Each side of a robot's wrist has a belt drive that must be kept clean and safe to touch. One design should serve both sides.

Datum: the wrist's tilt axis, u forward, v up, heights from the machined side face. That face is 128 high and has a nose of 80 radius about u = -10. Behind u = -229 it narrows evenly, to v = ±41 at its rear end, u = -264. It has M4 threads, 10 deep, at u = -199, -126 and -52 with v = ±57, and at u = -255 with v = ±33.

The drive stands up to 24 high. Its pulleys, up to 60 across with the belt, sit at u = 0 and at u = -130 or -200. Below the face, open recesses reach v = ±50 from u = -240 to -92, with corners of 11 radius, and 58.8 radius round the tilt axis, chamfer included.

The side face is 86 from the forearm's roll axis, and the wrist rolls in a 280 opening. It gets knocked by fixtures. 600 a year.

Knocks from fixtures rule out thin sheet, and 600 a year suits a sand casting in A356 over one core. Only the seat is faced and the holes drilled; then it is painted.

The outline is symmetrical about v = 0, so the same piece fits both sides. It runs from u = -264 to 69 and follows the face's nose.

The height is 32 mm with a 4 mm top, which leaves 4 mm over the drive. The sides lean in until the top is only 90 mm wide. That gives ample draft, and puts the outer corners √(118² + 45²) = 126 mm from the roll axis, inside the 140 allowed.

The seat is about 5 mm wide at its narrowest, beside the round recess, enough for a bead of sealant. The eight screw heads sit in 8 mm counterbores, 6 mm above the seat, so nothing on the outside catches.

The part in CadQuery (millimetres):

```python
"""Wrist cover."""

import math
import cadquery as cq

CLEAR = {3: 3.4, 4: 4.5, 5: 5.5, 6: 6.6, 8: 9, 10: 11, 12: 13.5, 16: 18}
WRIST_H, NOSE_U, NOSE_R = 66, -10, 81  # half height; middle and radius of the round end
COVER_H, COVER_WALL, COVER_HEAD = 32, 4, 6
COVER_FOOT, COVER_TOP = (-264, 37, -226, 64, NOSE_R - 2), (-232, 43, -226, 45, 58)  # rear, half height there, shoulder, half height, nose radius
COVER_SPOTS = [(u, v) for u in (-199, -126, -52) for v in (-57, 57)] + [(-255, -33), (-255, 33)]


def cover_plan(rear, low, shoulder, half, nose, z):
    corner = math.sqrt(nose**2 - half**2)
    return (
        cq.Workplane("XY", origin=(0, 0, z))
        .moveTo(rear, low)
        .lineTo(shoulder, half)
        .lineTo(NOSE_U + corner, half)
        .threePointArc((NOSE_U + nose, 0), (NOSE_U + corner, -half))
        .lineTo(shoulder, -half)
        .lineTo(rear, -low)
        .close()
        .val()
    )


def cover_skin():
    rear, low, shoulder, half, nose = COVER_FOOT
    plans = [
        cover_plan(*COVER_FOOT, -2),
        cover_plan(rear + 0.4, low - 0.3, shoulder, half - 0.4, nose - 0.4, COVER_HEAD),
        cover_plan(*COVER_TOP, COVER_H),
    ]
    return cq.Workplane(obj=cq.Solid.makeLoft(plans, True))


def cover_room():
    """Room for a belt drive."""
    plans = [
        cover_plan(-247, 36, -230, 51, 68, -3),
        cover_plan(-246, 35, -230, 50, 67, 10),
        cover_plan(-231, 33, -224, 41, 55, COVER_H - COVER_WALL),
    ]
    return cq.Workplane(obj=cq.Solid.makeLoft(plans, True))


# Seat face
u0, u1 = -280, NOSE_U + NOSE_R + 12
seat_face = (
    cq.Workplane("XY")
    .center((u0 + u1) / 2, 0)
    .rect(u1 - u0, 2 * (WRIST_H + 12))
    .extrude(-3)
)

# Screw holes
heads = cq.Workplane("XY", origin=(0, 0, COVER_HEAD)).pushPoints(COVER_SPOTS)
screw_holes = heads.circle(CLEAR[4] / 2).extrude(-COVER_HEAD - 2)
counterbores = (
    cq.Workplane("XY", origin=(0, 0, COVER_HEAD))
    .pushPoints(COVER_SPOTS)
    .circle(8 / 2)
    .extrude(17)
)

result = (
    cover_skin()
    .cut(cover_room())
    .cut(seat_face)
    .cut(screw_holes)
    .cut(counterbores)
)
```
